We need 3,000 a year of the stud that joins a prosthetic hook to the wearer's wrist unit. Measured from the flat shoulder of the hook's aluminium base, the wrist unit takes 18 mm of 1/2-20 UNF-2A thread on one side; on the other, the base has a 3/8-32 UNEF hole tapped 9 mm deep, but a hinge hub turns across its end from 8.3 mm on. A 100 N knock on the hook acts 116 mm from the shoulder, the wrist unit is screwed on and off often, and rain and sweat get everywhere.

The thread is used often and gets wet, so I turn the stud from cold-drawn 304 stainless bar and passivate it. The shank is 7.8 mm long and stops 0.5 mm short of the hub.

The knock puts 11.6 N m on the shoulder. To keep that joint shut, the stud is tightened to 12 N m, which pulls its collar down with 12 / (0.2 × 9.525 mm) = 6.3 kN. By my estimate the knock takes off about two thirds of the pressure on one side. Thread locker keeps the shank from turning out with the wrist unit, and seals it.

A relief 8.5 mm across and 1.3 mm wide behind the collar lets it seat flat; its corners have a 0.5 mm radius against fatigue. The driver is a 6 mm hexagon socket, 4.5 mm deep, in the outer end, so no spanner touches the wrist thread.

CAD program (CadQuery, mm):

```python
"""Stud. z = 0 at the shoulder."""

import math
import cadquery as cq

LEAD = 0.3
STUD_D, STUD_PITCH, STUD_L = 12.7, 1.27, 18
STUD_DEPTH, STUD_ROOT, STUD_END, COLLAR_EDGE = 0.78, 0.24, 0.9, 0.3
SHANK_D = 9.525
SHANK_L, SHANK_END = 7.8, 0.5  # ends just short of the moving hub
RELIEF_D, RELIEF_W, RELIEF_R = 8.5, 1.3, 0.5
KEY_AF, KEY_DEEP = 6, 4.5  # hexagon socket in the stud's end
KEY_DRILL, KEY_HOLE, DRILL_POINT = 6.1, 5.5, 140

r, shank, neck, flank = STUD_D / 2, SHANK_D / 2, RELIEF_D / 2, math.tan(math.radians(30))

# one turn of the wrist thread's groove
path = cq.Wire.makeHelix(STUD_PITCH, STUD_PITCH, r)
wide = STUD_ROOT / 2 + (STUD_DEPTH + 0.05) * flank
turn = (
    cq.Workplane("XZ")
    .polyline([(r - STUD_DEPTH, -STUD_ROOT / 2), (r + 0.05, -wide), (r + 0.05, wide), (r - STUD_DEPTH, STUD_ROOT / 2)])
    .close()
    .sweep(cq.Workplane(obj=path), isFrenet=True)
    .rotate((0, 0, 0), (0, 0, 1), 90)
)

floor, mouth = KEY_HOLE - STUD_L, KEY_DRILL / 2 + 2 * LEAD
part = (
    cq.Workplane("XZ")
    .moveTo(mouth, -STUD_L)
    .lineTo(r - STUD_END, -STUD_L)
    .lineTo(r, STUD_END - STUD_L)
    .lineTo(r, -COLLAR_EDGE)
    .lineTo(r - COLLAR_EDGE, 0)
    .lineTo(neck + RELIEF_R, 0)
    .tangentArcPoint((neck, RELIEF_R), relative=False)
    .lineTo(neck, RELIEF_W - RELIEF_R)
    .tangentArcPoint((neck + RELIEF_R, RELIEF_W), relative=False)
    .lineTo(shank, RELIEF_W)
    .lineTo(shank, SHANK_L - SHANK_END)
    .lineTo(shank - SHANK_END, SHANK_L)
    .lineTo(0, SHANK_L)
    .lineTo(0, floor + KEY_DRILL / 2 / math.tan(math.radians(DRILL_POINT / 2)))
    .lineTo(KEY_DRILL / 2, floor)
    .lineTo(KEY_DRILL / 2, 2 * LEAD - STUD_L)
    .close()
    .revolve(360, (0, 0), (0, 1))
)

key = (
    cq.Workplane("XY", origin=(0, 0, -STUD_L))
    .polygon(6, KEY_AF / math.cos(math.radians(30)))
    .extrude(KEY_DEEP)
)
part = part.cut(key)

for k in range(round(STUD_L / STUD_PITCH) + 2):
    part = part.cut(turn.translate((0, 0, (k - 1) * STUD_PITCH - STUD_L)))

result = part
```
